I need the cross pin that keeps a lashing anchor from being pulled up out of a trailer's stake pocket. It is pushed in and drawn out by hand, under the pocket.

Datum is the pocket's centre, measured along the pin. The pocket's end walls have their inner faces at 47.65 mm each side and are 4.8 to 6.4 mm thick; their lower edges bear on the pin. The anchor's stem is 88.5 mm wide with 6 mm flanges and 13.5 mm holes, and can shift 3.4 mm either way. A clip of 2.5 mm spring wire, with one straight leg through the pin, must secure it outside the wall. For packing, without the pocket, the clip should leave under 20 mm of end play.

The stem lifts with 24 kN, half to each wall. Road salt, outdoors. We make 20,000 anchors a year, one pin in each.

Bending in the gap between flange and wall decides the strength. At worst the lever is 3 + 6.8 + 3.2 = 13 mm, so a 12.7 mm bar sees 12,000 x 13 / 201 = 776 MPa. I use 42CrMo4 hardened to 38 HRC, which yields near 1,050.

The straight shank is 126 mm. Pocket and thick walls take 108 mm, and the outer clip hole is 13 mm from the tip, so nearly 4 mm is spare. A second hole at 25 mm cuts packing play to about 11 mm, plus the few that the bend can enter its hole. Upright under a flange, it sees 12,000 x 8.4 / 115 = 880 MPa.

The other end bends 45 degrees into a 41 mm handle, which is also the stop. The 20 mm bend radius is over 1.5 diameters. Clip holes are 3.2 mm, countersunk to 5 mm to lead the wire in, and both ends have a 1 mm chamfer.

It is bent and drilled soft, then hardened, zinc plated and baked.

The part in CadQuery (millimetres):

```python
"""Bent pin.

The origin is the centre of the tip's end face, and the shank runs along +Y.
With the clip in the outer hole and against a 6.4 mm wall, the pocket's centre is at y = 68.3.
"""

import math

import cadquery as cq

PIN_D = 12.7
PIN_SHANK = 126  # straight under both of the pocket's walls, with the outer cross hole beyond them
PIN_BEND = 45
PIN_BEND_R = 20
PIN_HANDLE = 41
PIN_CHAMFER = 1
CROSS_HOLE_D = 3.2
CROSS_HOLE_MOUTH = 5  # countersunk, to lead the clip in
CROSS_HOLES = (13, 25)  # from the tip; with the clip in either, the tip stays under the whole of the pocket's wall

bend = math.radians(PIN_BEND)
path = (
    cq.Workplane("XY")
    .lineTo(0, PIN_SHANK)
    .tangentArcPoint((PIN_BEND_R * (1 - math.cos(bend)), PIN_BEND_R * math.sin(bend)))
    .line(PIN_HANDLE * math.sin(bend), PIN_HANDLE * math.cos(bend))
)

pin = cq.Workplane("XZ").circle(PIN_D / 2).sweep(path)
pin = pin.faces("%PLANE").edges().chamfer(PIN_CHAMFER)

for side in (1, -1):
    plane = cq.Plane(origin=(0, 0, side * PIN_D / 2), xDir=(side, 0, 0), normal=(0, 0, side))
    pin = (
        pin.copyWorkplane(cq.Workplane(plane))
        .pushPoints([(0, y) for y in CROSS_HOLES])
        .cskHole(CROSS_HOLE_D, CROSS_HOLE_MOUTH, 90)
    )

result = pin
```
